An underwater vehicle's polyethylene hull, 274 mm across, needs a carrier round it, to which aluminium handles (300 N each), skid lugs and two thruster wings (120 N each, 249 mm from the hull's axis) are welded. Measured from the carrier's front edge, two more thrusters lie in the hull's sides at x = 284: each needs a way 54 mm wide from 37° below to 60° above the horizontal, and 86 mm wide for its strap up to 36° above. The hull offers three M8 threads at x = 240, 284 and 328, 15° to starboard of the bottom, and shrinks with cold and depth; M6 screws in welded bosses at x = 44, 29° either side of the top, and, for a zinc anode that must lie on bare metal, at x = 386 in line with the M8 threads need run-out. Sea water, 120 a year, at most 530 mm long.

Polyethylene can't be welded to metal and creeps under point loads, so the carrier grips the hull all round. It is one 5052-H32 sheet, 2.5 mm thick and 452 mm long: laser cut flat with its openings, rolled, and folded at the slit. 5052 bends and welds well and resists sea water. It is powder coated after welding, with the end of the boss at x = 386 masked, so that the anode touches bare metal.

The slit runs along the bottom. Two flanges, folded at 4 mm inside radius, are drawn together by six M5 screws, which clamp the sleeve on the hull. When the hull shrinks the clamp slackens, so three 9 mm holes take M8 screws that stop it from turning or sliding.

Each side opening is 92 mm wide where the strap sits and narrows to 56 mm above 45°, which keeps more sheet near the handles. Three 7 mm holes give the M6 screws and their tap run-out.

CAD program (FreeCAD, mm):

```python
"""Sleeve."""

import math
import FreeCAD as App
import Part
from FreeCAD import Vector

HULL_R = 137
SLEEVE_L, SLEEVE_T, FOLD_R = 452, 2.5, 4
SLEEVE_R = HULL_R + SLEEVE_T
SLEEVE_CUTS = ((46, -38, 45), (28, 45, 63))  # half width, from and to in degrees above the horizontal
SLEEVE_OPEN, KEEL_FLAT, KEEL_H, KEEL_SCREW_DOWN, KEEL_SCREW_X = 5, 3, 16, 9, range(26, SLEEVE_L, 80)  # flanges along the slit
SLEEVE_SCREW_X, SLEEVE_SCREW_ANGLE = (240, 284, 328), 15  # from the keel; they hold the sleeve when depth and cold shrink the hull
SLEEVE_ANODE_X = 386  # on a third eye boss, in line with those screws
HANDLE_ANGLE = 61
EYE_X = 44
LIFT_X = 284
CLEAR = {2.5: 2.9, 3: 3.4, 4: 4.5, 5: 5.5, 6: 6.6, 8: 9, 10: 11, 12: 12.5}

ORIGIN, X_AXIS = Vector(0, 0, 0), Vector(1, 0, 0)


def sin(degrees):
    return math.sin(math.radians(degrees))


def cos(degrees):
    return math.cos(math.radians(degrees))


def radial_hole(x, angle, d):
    """Through the sleeve, towards the X axis; the angle rises from the port side."""
    out = Vector(0, -cos(angle), sin(angle))
    return Part.makeCylinder(d / 2, SLEEVE_T + 1, Vector(x, 0, 0) + out * SLEEVE_R, out * -1)


def at_slit(r, k=1, flat=KEEL_FLAT):
    return Vector(0, k * (r * sin(SLEEVE_OPEN) - flat * cos(SLEEVE_OPEN)), -r * cos(SLEEVE_OPEN) - flat * sin(SLEEVE_OPEN))


KEEL_Y, KEEL_TOP = at_slit(SLEEVE_R + FOLD_R).y - FOLD_R, at_slit(SLEEVE_R + FOLD_R).z


def fold(r, k, start, end):
    """The arc between the sleeve and a flange."""
    middle = 135 + SLEEVE_OPEN / 2
    through = Vector(0, k * (KEEL_Y + FOLD_R + r * cos(middle)), KEEL_TOP + r * sin(middle))
    return Part.Arc(start, through, end).toShape()


def wall(half, angle):
    points = [Vector(LIFT_X + k * half, r, 0) for k, r in ((-1, HULL_R - 1), (1, HULL_R - 1), (1, SLEEVE_R + 1), (-1, SLEEVE_R + 1))]
    face = Part.Face(Part.makePolygon(points + points[:1]))
    return face.rotated(ORIGIN, X_AXIS, 180 - angle)


inner, foot = KEEL_Y - SLEEVE_T, KEEL_TOP - KEEL_H
section = [Part.Arc(at_slit(r, 1, 0), Vector(0, 0, r), at_slit(r, -1, 0)).toShape() for r in (SLEEVE_R, HULL_R)]
for k in (1, -1):
    flange = [Vector(0, k * y, z) for y, z in ((KEEL_Y, KEEL_TOP), (KEEL_Y, foot), (inner, foot), (inner, KEEL_TOP))]
    section += [
        Part.makeLine(at_slit(SLEEVE_R, k, 0), at_slit(SLEEVE_R, k)),
        fold(FOLD_R, k, at_slit(SLEEVE_R, k), flange[0]),
        *Part.makePolygon(flange).Edges,
        fold(FOLD_R + SLEEVE_T, k, flange[-1], at_slit(HULL_R, k)),
        Part.makeLine(at_slit(HULL_R, k), at_slit(HULL_R, k, 0)),
    ]
profile = Part.Face(Part.Wire(Part.sortEdges(section)[0]))
part = profile.extrude(Vector(SLEEVE_L, 0, 0))

for half, low, high in SLEEVE_CUTS:  # for the lift thrusters
    for start in (high, 180 - low):
        part = part.cut(wall(half, start).revolve(ORIGIN, X_AXIS, high - low))

holes = [Part.makeCylinder(CLEAR[5] / 2, 2 * KEEL_Y, Vector(x, -KEEL_Y, KEEL_TOP - KEEL_SCREW_DOWN), Vector(0, 1, 0))
         for x in KEEL_SCREW_X]
holes += [radial_hole(x, 270 - SLEEVE_SCREW_ANGLE, CLEAR[8]) for x in SLEEVE_SCREW_X]
holes += [radial_hole(x, angle, 7) for x, angle in (
    (EYE_X, HANDLE_ANGLE), (EYE_X, 180 - HANDLE_ANGLE), (SLEEVE_ANODE_X, 270 - SLEEVE_SCREW_ANGLE))]  # run-out for the eye bosses' tap

result = part.cut(holes).removeSplitter()
Part.show(result)
```
